- Keeps feet and clothing off a forklift's outboard load wheel.
- Datum: the wheel's axle; x forward, z up, y outward from the face of the arm that carries the wheel.
- Wheel: 210 mm in diameter, from y = 5 to 90, turning at up to 118 rpm.
- The arm's face, y = 0, is the only place to fix to. It ends 65 mm above the axle.
- Behind the wheel a side rail, 62 mm deep and from 31 below to 65 above the axle, will be cut to end on the guard.
- The load's back comes to x = 127.
- Load: a push of 300 N at any place.
- Dry indoor floor, grit from the tyre; 400 a year, alike for both sides.

A strip rolled to one radius covers the tread with the least steel, and the same piece serves left and right. It is laser-cut from 6 mm S235 and rolled to 112 mm inside, 7 mm clear of a new tyre. At 88 mm wide it ends 2 mm short of the wheel's outer face.

The arm is lower than the top of the wheel, so only the rear part of the arc can be welded to it. The rest reaches forward freely. A 300 N push at the front end acts 166 mm from the weld's upper end; on a section of 88 × 6 mm that is 94 MPa in bending, and a push at the outer edge adds some 13 MPa of twist.

The arc covers 152°, from 24° below the axle at the rear to 52° above it in front. Its front edge stays 54 mm behind the load.

The model, in CadQuery:

```python
"""Mudguard, drawn about the wheel's axle: x forward, y up, z along the axle. Either edge can lie on the arm's face."""

import cadquery as cq

GUARD_R, GUARD_T, GUARD_W, GUARD_ARC = 112, 6, 88, (52, 152)

guard = (
    cq.Workplane("XZ")
    .moveTo(GUARD_R, 0)
    .rect(GUARD_T, GUARD_W, centered=False)
    .revolve(GUARD_ARC[1], (0, 0, 0), (0, 1, 0))
    .rotate((0, 0, 0), (0, 0, 1), GUARD_ARC[0])
)

result = guard
```
